Design the removable back of a benchtop heated cabinet, 630 mm wide. Mains electronics sit low behind it and must be cooled by natural draught.

Heights are from the lower edge of the cabinet's sides, which is 12 mm above the bench; widths are from the middle.
- It lies on two upright flanges, each 20 mm wide, along the cabinet's sides. They have pilot holes for 4.2 mm tapping screws at ±304, at heights 48, 288, 528 and 768.
- The roof's underside is at 812. Its rear lip hangs down to 803, 1.5 mm behind the flanges, and must shed spills outside the panel.
- An earth tab, 6.3 mm wide, is welded inside at 190 from the middle, from height 46 to 54.
- At least 40 cm² of free opening low down and as much near the top. No opening may pass a 6 mm rod.
- Indoor use, wiped with ethanol. 2,000 a year.

A flat sheet is enough, since the cabinet's flanges hold it straight. I take 1 mm DC01, powder coated, to which the earth tab can be welded.

The panel is 626 mm wide and 810 high. Its top stands 7 mm up behind the roof's lip, so water runs off outside. To take it out, one lowers it 8 mm, and the 12 mm below allows that. The eight screw holes are 5 mm, which gives the 4.2 mm screws some play.

The vents are slots of 40 x 4 mm: long for area, narrow enough to stop the rod. Each bank has 36 of them, 36 x 157 mm² = 56 cm². One bank is centred at height 78, close to the electronics and just above the earth tab, the other at 738, so that warm air rises through. Seventy-two like slots suit a turret punch with one standard tool, and there are no bends.

CAD program (build123d, mm):

```python
"""Rear panel. y is the height above the bench, so the lower edge of the cabinet's sides is at y = 12; z = 0 is the outer face."""

from build123d import *

WIDTH = 630
HEIGHT = 825
SHEET = 1
SKIRT = 12
REAR_SCREWS = [(x, z) for x in (-304, 304) for z in (60, 300, 540, 780)]
SLOT_L, SLOT_W, SLOT_PITCH, SLOT_COUNT, SLOT_ROWS = 40, 4, (55, 12), (9, 4), (90, 750)  # rear vents
CUT = Mode.SUBTRACT


def holes(points, d):
    with BuildSketch() as pattern:
        with Locations(*points):
            Circle(d / 2)
    return pattern.sketch


with BuildPart() as panel:
    with BuildSketch():
        with Locations((0, SKIRT)):
            Rectangle(WIDTH - 4, HEIGHT - SKIRT - 3, align=(Align.CENTER, Align.MIN))
        add(holes(REAR_SCREWS, 5), mode=CUT)
        with Locations(*[(0, z) for z in SLOT_ROWS]), GridLocations(*SLOT_PITCH, *SLOT_COUNT):
            SlotOverall(SLOT_L, SLOT_W, mode=CUT)
    extrude(amount=SHEET)

result = panel.part
```
